We need the inner sheet of a servo motor's stator: twelve teeth that carry one coil each. 140 sheets make a stack 70 mm long, so 2.8 million a year.

All sizes are from the motor's axis. A ten-pole rotor, 52 mm across, turns inside with 0.5 mm of air a side, at up to 6000 rpm; its field is about 0.9 T. Finished coils on bobbins slide onto the teeth from outside. Their openings are 8.0 mm wide and lie between radii 27.7 and 41.5. A yoke ring then closes the outside: it has twelve recesses, 7.9 mm wide, whose floors lie on an 84.6 mm circle, and must grip the tooth tips. The bore has to stay round while the coils go on. Expect 140 °C, potted in resin.

The field alternates at 6000 / 60 x 5 = 500 Hz, so the part is thin electrical steel, M400-50A, 0.5 mm thick. At 2.8 million a year it is stamped.

Slots open outward, so a bobbin meets nothing wider than the tooth. The tooth is 7.8 mm wide, 0.1 mm clear of the bobbin on each side. It collects flux from 53π / 12 = 13.9 mm of bore: 0.9 x 13.9 / 7.8 = 1.6 T.

At the bore, bridges join the teeth into one ring, so roundness comes from the die. They are 0.52 mm thick, about the sheet's own thickness. Thicker ones would leak more flux from tooth to tooth. The backs of the shoes, at radius 27.6, stop the bobbins.

The tips lie on an 84.63 mm circle, 0.03 mm over the yoke's recesses, for a light shrink fit. Slot corners have 0.3 mm radii.

The model, in CadQuery:

```python
"""Stator lamination. The star of teeth; its slots are open outward."""

import math
import cadquery as cq

SLOTS = 12
STATOR_BORE = 53
SHEET = 0.5
TOOTH_W = 7.8
SHOE_BACK = 27.6
SLOT_MOUTH = 3.5
SLOT_R = 0.3
BRIDGE = 0.52  # joins the shoes, and saturates
STAR_D = 84.6
STAR_FIT = 0.03


def turned_by(point, angle):
    x, y = point
    c, s = math.cos(math.radians(angle)), math.sin(math.radians(angle))
    return (x * c - y * s, x * s + y * c)


def slot_edge(x, gap):
    """How far across its tooth a point at x may lie, to keep gap from the middle of the slot."""
    half = math.pi / SLOTS
    return x * math.tan(half) - gap / math.cos(half)


def both_sides(corners):
    """Corners on one side of the tooth on +x, and those that face them across the slot, on the next tooth."""
    return [*corners, *(turned_by((x, -y), 360 / SLOTS) for x, y in reversed(corners))]


def slot_corners(floor):
    """The slot between the tooth on +x and the next one, from its bridge out to floor."""
    bridge = turned_by((STATOR_BORE / 2 + BRIDGE, -SLOT_MOUTH / 2), 180 / SLOTS)
    corners = both_sides([
        bridge,
        (SHOE_BACK, slot_edge(SHOE_BACK, SLOT_MOUTH / 2)),
        (SHOE_BACK, TOOTH_W / 2),
        (floor, TOOTH_W / 2),
    ])
    return [*corners[:4], (floor, slot_edge(floor, 0)), *corners[4:]]


# every corner of the slot inside the star is rounded
slot = (
    cq.Workplane("XY")
    .polyline(slot_corners(STAR_D / 2 + 1))
    .close()
    .extrude(SHEET)
    .edges("|Z")
    .filter(lambda e: math.hypot(e.Center().x, e.Center().y) < STAR_D / 2)
    .fillet(SLOT_R)
)

lamination = (
    cq.Workplane("XY")
    .circle((STAR_D + STAR_FIT) / 2)
    .circle(STATOR_BORE / 2)
    .extrude(SHEET)
)
for i in range(SLOTS):
    lamination = lamination.cut(slot.rotate((0, 0, 0), (0, 0, 1), i * 360 / SLOTS))

result = lamination
```
